Design the bracket that holds a drone's camera and lets an instructor set its tilt with a screwdriver. Your datum is the tilt axis, which runs across the craft.

The camera is 14 mm wide and high and reaches 8.1 mm ahead of the axis and 8.3 behind. On the axis, each side has an M2 thread 3.4 mm deep; the screws are 5 mm long, with 0.8 mm of washers under the head. It must stop positively at 10 and 35 degrees nose-up and hold any angle between by friction.

The bracket stands on the hull's floor, 11.6 mm below the axis and 1 mm thick. Two 2.2 x 6 mm tapping screws come up through it, 3.8 mm either side of the centre line and 5 mm ahead of the axis. The hull's sides lean outward: at the floor they stand 8.3 mm from the centre line abreast of the axis, 0.16 mm more for each millimetre ahead (less behind) and 0.59 mm more for each millimetre up. A kerb 2 mm high crosses the floor 8.2 mm ahead of the axis.

The camera weighs under 2 g. Expect vibration and knocks. We make 60 a year.

Friction at the pivot needs cheeks that the screws can pull in. Each cheek is 1.0 mm thick and stands 0.2 mm off the camera. A raised, bevelled pad round the screw closes that gap, so the clamping force lands at the axis. The screws then have 5 - 0.8 - 1.0 - 0.2 = 3.0 mm in the 3.4 mm thread.

Below the camera, a block joins the cheeks. Its top has two slopes, at 10 and 35 degrees, that meet in a ridge. The camera's flat underside comes to rest on one or the other, so the stops need no extra parts.

At the tapping screws the block is 5.4 mm high and the screws enter 5.0 mm, so their tips stay under the slope. The pilot holes are 1.7 mm.

Buttresses 0.9 mm thick stiffen the cheeks' lower part. I sinter it in PA12 on its side, so that the layers run up the springy cheeks and bending doesn't part them.

With square lower edges the bracket wouldn't sit flat in the hull. Its rear edge is 2.5 mm behind the axis, where the hull's sides leave 8.3 - 2.5 x 0.16 = 7.9 mm at the floor; the cheeks reach 8.2 mm, so both rear corners would foul by 0.3 mm. Each lower outer edge therefore has a 45-degree bevel that starts 6.8 mm from the centre line at the floor and runs out through cheek and buttress. The tightest place is then the buttress's rear end, 1.5 mm behind the axis and 2.3 mm above the floor. The hull leaves 8.3 - 1.5 x 0.16 + 2.3 x 0.59 = 9.4 mm there and the buttress reaches 9.1 mm, so 0.3 mm remains for the scatter of sintered parts.

The model, in build123d:

```python
"""Camera mount."""

import math
from build123d import *

WALL = 1.0
M2_CLEAR = 2.4
KEEL_Z = -16.6
PIVOT = (0, 55, -4)
TILT, TILT_LOW, TILT_HIGH = 25, 10, 35
CAMERA_W = 14
CAMERA_H = 14
CHEEK_T, PRONG_R, PRONG_AT = 1, 1.2, (6.6, 4.4)
GRIP_D, GRIP_H, GRIP_LEAD = 5.6, 0.2, 0.5  # the springy cheeks clear the camera, and the screws draw their bevelled pads against it
CHEEK_X = CAMERA_W / 2 + GRIP_H + CHEEK_T
BUTTRESS_T, BUTTRESS_TOP = 0.9, -2.8  # stiffens the cheeks
BEVEL_X = 6.8  # where the 45-degree bevels that clear the hull's leaning sides start at the floor
MOUNT_Y = (52.5, 63)
MOUNT_SCREW = (3.8, 60)
MOUNT_PILOT = 1.7
UP = (Align.CENTER, Align.CENTER, Align.MIN)
FAR = 100


def polar(radius, angle, centre=(0, 0)):
    return centre[0] + radius * math.cos(math.radians(angle)), centre[1] + radius * math.sin(math.radians(angle))


def outline(corners):
    """A face through corners (x, y) or (x, y, radius)."""
    points = [c[:2] for c in corners]
    clockwise = sum(a[0] * b[1] - b[0] * a[1] for a, b in zip(points, points[1:] + points[:1])) < 0
    with BuildSketch() as sketch:
        Polygon(*(points[::-1] if clockwise else points), align=None)
        for x, y, radius in (c for c in corners if len(c) == 3):
            fillet(sketch.vertices().sort_by_distance((x, y, 0))[0], radius)
    return sketch.sketch


def prism(corners, plane, start, end):
    """An outline on a plane, drawn out from start to end along its normal."""
    with BuildPart() as block:
        with BuildSketch(plane.offset(start)):
            add(outline(corners))
        extrude(amount=end - start)
    return block.part


floor = KEEL_Z + WALL - PIVOT[2]
back, front = (y - PIVOT[1] for y in MOUNT_Y)
inside, outside = CHEEK_X - CHEEK_T, CHEEK_X
half_travel = math.radians(TILT_HIGH - TILT_LOW) / 2
ridge = polar(CAMERA_H / 2 / math.cos(half_travel), (TILT_LOW + TILT_HIGH) / 2 - 90)
ledge = lambda y, tilt: (y, ridge[1] + (y - ridge[0]) * math.tan(math.radians(tilt)))
tilted = lambda along, up, *radius: (*polar(up, TILT + 90, polar(along, TILT)), *radius)
tip, edge = PRONG_AT[0] + PRONG_R, PRONG_AT[1] + PRONG_R
cheek = [(back, floor), (front, floor), (front, ledge(front, TILT_LOW)[1] - 1), tilted(tip, -edge - 0.5, PRONG_R), tilted(tip, -PRONG_AT[1] + PRONG_R, 1), tilted(tip - 3, 0, 1.5),
         tilted(tip, PRONG_AT[1] - PRONG_R, 1), tilted(tip, edge, PRONG_R), tilted(-3.2, 3.4, 2.5)]
with BuildPart() as mount:
    add(prism([(back, floor), (front, floor), ledge(front, TILT_LOW), ridge, ledge(back, TILT_HIGH)], Plane.YZ, 0, inside))  # its two slopes end the tilt
    add(prism(cheek, Plane.YZ, inside, outside))
    with Locations(Plane.YZ.offset(CAMERA_W / 2)):
        Cone(GRIP_D / 2 - GRIP_LEAD, GRIP_D / 2, GRIP_H, align=UP)
    add(prism([(outside, floor), (outside + BUTTRESS_T, floor + 2), (outside + BUTTRESS_T, ridge[1]), (outside, BUTTRESS_TOP)], Plane.XZ, -front + 1, -back - 1))
    add(prism([(BEVEL_X - 1, floor - 1), (FAR, floor - 1), (FAR, floor + FAR - BEVEL_X)], Plane.XZ, -FAR, FAR), mode=Mode.SUBTRACT)  # bevel through cheek and buttress
    with BuildSketch(Plane.YZ):
        Circle(M2_CLEAR / 2)
    extrude(amount=FAR, mode=Mode.SUBTRACT)
    with Locations((MOUNT_SCREW[0], MOUNT_SCREW[1] - PIVOT[1], floor)):
        Cylinder(MOUNT_PILOT / 2, -floor, align=UP, mode=Mode.SUBTRACT)
    mirror(about=Plane.YZ)

result = mount.part
```
